- Keeps a 940 kg traction battery from rolling out of a driverless truck; one stop stands at each end.
- The battery rests on roller tracks, its underside 60 above a 15 mm steel floor.
- Datum: the battery's end face at floor level, on its centreline.
- Two tracks run past, leaving 160 clear between them.
- The frame side stands 88 beyond the battery's end, with a window through which the battery is changed.
- Load: 1.3 m/s² sideways in a tight turn, so 1.2 kN.
- One person removes it through the window for a battery change.
- Acid mist and damp.
- Yearly need: 80.

An angle does this: an upright for the battery to lean on, and a foot screwed to the floor. The upright must start below the battery's underside and overlap it well, so it is 150 high, 90 of it against the tray. If the tray bears at the very top, 1.2 kN × 142 mm is 170 N m. A strip 120 wide and 8 thick has 1,280 mm³, which gives 133 MPa, within S235.

The width of 120 leaves 20 mm to each track. The foot is 80 long and ends 8 short of the frame side. Two holes for M10 screws lie 55 from the battery, so a key comes down on them clear of the upright and its bend.

It is laser cut, folded once and powder coated. Two screws free the stop for a battery change.

The model, in FreeCAD:

```python
"""Battery stop."""

import FreeCAD as App
import Part
from FreeCAD import Vector

BATTERY_STOP_T, BATTERY_STOP_SCREWS = 8, [(-35, 55), (35, 55)]
CLEAR = {3: 3.4, 4: 4.5, 5: 5.5, 6: 6.6, 8: 9, 10: 11, 12: 13.5, 14: 15.5, 16: 17.5, 20: 22}


def boss(d, z0, z1, points=((0, 0),)):
    """Upright cylinders from z0 to z1."""
    return [Part.makeCylinder(d / 2, z1 - z0, Vector(u, v, z0)) for u, v in points]


def folded(points, radius, t):
    """Section of a sheet with one square bend: one face runs through the three points with that radius, the metal lies to its left."""
    a, b, c = points
    u = (a - b).normalize()
    v = (c - b).normalize()
    centre = b + (u + v) * radius
    out = (b - centre).normalize()

    # Outer face
    p1, p2 = b + u * radius, b + v * radius
    # Inner face
    q1, q2 = p1 + v * t, p2 + u * t
    a1, c1 = a + v * t, c + u * t

    return Part.Face(Part.Wire([
        Part.LineSegment(a, p1).toShape(),
        Part.Arc(p1, centre + out * radius, p2).toShape(),
        Part.LineSegment(p2, c).toShape(),
        Part.LineSegment(c, c1).toShape(),
        Part.LineSegment(c1, q2).toShape(),
        Part.Arc(q2, centre + out * (radius - t), q1).toShape(),
        Part.LineSegment(q1, a1).toShape(),
        Part.LineSegment(a1, a).toShape(),
    ]))


section = folded([Vector(-60, 0, 150), Vector(-60, 0, 0), Vector(-60, 80, 0)], 20, BATTERY_STOP_T)
stop = section.extrude(Vector(120, 0, 0))
for hole in boss(CLEAR[10], 0, BATTERY_STOP_T, BATTERY_STOP_SCREWS):
    stop = stop.cut(hole)

result = stop
Part.show(result)
```
